Background: arms of a drone plug into its hub, and the electrical plug in each arm needs a holder. Clockwise and anticlockwise arms must not be swapped.

- Datum: the arm's tip face and axis.
- The tip has a 27 mm bore and is 33.95 mm across. A 4.1 mm keyway cuts through its top for 22 mm. The hub's 4 mm key slides along it, reaching to 14.2 mm from the axis.
- An M3 set screw, 18 mm behind the tip at the bottom, ends 11.7 mm from the axis.
- The plug, 15 × 20 × 12 mm, has its face 1.9 mm ahead of the tip.
- Its leads already carry a 16 × 8.4 mm connector at the far end.
- The hub's contacts begin 2.5 mm ahead of the tip. A finger there, 8 × 3.2 mm, centred 9.4 mm off the axis, reaches 13.5 mm past the tip. It is above or below by the arm's hand. A wrong arm must stop over 10 mm short.
- 360 a year.

One design should serve both hands, simply turned half round. So everything that meets the arm, the set screw's recess and the notch for the key, is there twice, above and below. Only the finger's slot is on one side.

With a right arm the finger enters a slot of 8.8 × 4 mm. With a wrong one it hits the solid front, 13.5 + 1.2 = 14.7 mm short of home.

Sintered nylon insulates and forms the pocket, window and slot without tooling. The body is 26.6 mm across. A 1.2 mm flange stops it on the tip and takes the push when the contacts mate.

The plug is glued in a pocket with 0.1 mm a side, against a 1.5 mm ledge. The window behind is 17 × 9 mm, so the connector at the leads' far end passes through and the harness can be made up on the bench.

The part in CadQuery (millimetres):

```python
"""Plug carrier. It goes in with the finger's slot up or down, by the rotor's hand. x runs along the arm's axis toward the rotor, with the arm's tip face at x = -45"""

import cadquery as cq

PIN_HOLE = 3.1
SOCKET_L = 54
SOCKET_SEAT = -10
KEYWAY_W = 4.1
SPIGOT_SET_X, SPIGOT_SET_TOP, SPIGOT_SET_L = -27, 16.7, 5
SPIGOT_D = 33.95
SPIGOT_L = 45
SPIGOT_BORE = 27
CARRIER_PLAY, CARRIER_LIP, CARRIER_FLANGE, CARRIER_TAIL = 0.4, 1.5, 1.2, 9
FINGER = (16, 8, 3.2)
FINGER_Z = 9.4
FINGER_PLAY = 0.8
CONTACT = (15, 20, 12)
CONTACT_PLAY = 0.2
CONTACT_GAP = 0.6  # left between the faces of plug and hub contacts when the arm is seated on the hub
FORWARD = (False, True, True)

CONTACT_X = SOCKET_SEAT + CARRIER_LIP + CONTACT[0]  # face of the contact socket, in the hub socket
PLUG_X = CONTACT_X + CONTACT_GAP
CONTACT_POCKET = (CONTACT[1] + CONTACT_PLAY, CONTACT[2] + CONTACT_PLAY)
CONTACT_WINDOW = (CONTACT[1] - 2 * CARRIER_LIP, CONTACT[2] - 2 * CARRIER_LIP)

body, back = (SPIGOT_BORE - CARRIER_PLAY) / 2, PLUG_X + CONTACT[0] - SOCKET_L
front, flange, tail = -SPIGOT_L - CARRIER_FLANGE, SPIGOT_D / 2 - 0.7, back + CARRIER_TAIL

finger = cq.Workplane("XY", origin=(front, 0, FINGER_Z)).box(
    FINGER[0], FINGER[1] + FINGER_PLAY, FINGER[2] + FINGER_PLAY, centered=FORWARD
)
window = cq.Workplane("XY", origin=(back, 0, 0)).box(CARRIER_TAIL, *CONTACT_WINDOW, centered=FORWARD)
pocket = cq.Workplane("XY", origin=(back - CONTACT[0], 0, 0)).box(CONTACT[0], *CONTACT_POCKET, centered=FORWARD)
keyway = cq.Workplane("XY", origin=(front, 0, body - 0.3)).box(
    CARRIER_FLANGE, KEYWAY_W + 1, 5, centered=(False, True, False)
)
pin_hole = (
    cq.Workplane("XY", origin=(SPIGOT_SET_X, 0, SPIGOT_SET_L - SPIGOT_SET_TOP))
    .circle(PIN_HOLE / 2)
    .extrude(-SPIGOT_SET_L)
)

carrier = (
    cq.Workplane("XY")
    .polyline([(front, 0), (front, flange), (-SPIGOT_L, flange), (-SPIGOT_L, body), (tail - 0.5, body), (tail, body - 0.5), (tail, 0)])
    .close()
    .revolve(360, (0, 0, 0), (1, 0, 0))
    .cut(finger)
    .faces("<X")
    .edges("%LINE")
    .chamfer(FINGER_PLAY / 2)
    .cut(window)
    .cut(pocket)
)
for angle in (0, 180):
    carrier = carrier.cut(keyway.rotate((0, 0, 0), (1, 0, 0), angle))
    carrier = carrier.cut(pin_hole.rotate((0, 0, 0), (1, 0, 0), angle))

result = carrier
```
